This is the bottom member at the left end of a packing cell's frame. It joins a front and a rear post whose facing sides are 1,710 mm apart, and it lies between 110 and 310 mm above the floor.

Neither post has a foot of its own. The end stands on two levelling feet under this member, 490 and 1,220 mm from its front end. Each has an M24 stem in a 25 mm plate welded below, and the stem stands 30 mm past that plate, or more when the frame is lowered. Two conveyor legs, 80 mm square, stand on top at 605 and 825 mm, and another sill 100 x 200 mm is welded to the side at 610 mm.

Each post brings down up to 5 kN; the front one's middle is 100 mm beyond the member's end. Twelve a year, painted with the frame.

The posts hang on the overhangs beyond the feet, so this member works as a beam and wants its height upright. I use S235 hollow section, 100 x 200 x 5 mm, sawn to 1,710 mm. It fills the height allowed, matches the sill that joins its side, and is wide enough for the 80 mm legs with room for a weld.

The worst section is at the front foot: 5 kN x 590 mm = 2.95 kNm. With the foot's hole taken out of the lower wall, the section modulus is about 128,000 mm³, so the stress is 23 MPa, a tenth of the yield strength.

The two holes in the lower wall are 25 mm, at 490 and 1,220 mm. They let the M24 stems into the tube, where they rise further when the feet are screwed in to lower the frame. There is nothing else to machine.

The model, in CadQuery:

```python
"""Left sill. Its z runs from its front end to the rear, and its y points up; the feet are under its -y wall."""

import cadquery as cq

FRAME_WIDTH = 2060
FRONT_POST, REAR_POST = (200, 200, 6), (150, 150, 6)  # width, height, wall
BEAM = (100, 200, 5)
SILL_SPAN = FRAME_WIDTH - REAR_POST[1] - FRONT_POST[1]
LEFT_FEET_Y = (690, 1420)

length = SILL_SPAN
holes = [(0, y - FRONT_POST[1]) for y in LEFT_FEET_Y]

w, h, wall = BEAM
bore = (
    cq.Workplane("XY")
    .rect(w - 2 * wall, h - 2 * wall)
    .extrude(length)
    .edges("|Z")
    .fillet(wall)
)
piece = (
    cq.Workplane("XY")
    .rect(w, h)
    .extrude(length)
    .edges("|Z")
    .fillet(2 * wall)
    .cut(bore)
)
feet_holes = (
    cq.Workplane("XZ", origin=(0, -h / 2, 0))
    .pushPoints(holes)
    .circle(25 / 2)
    .extrude(-wall)
)

result = piece.cut(feet_holes)
```
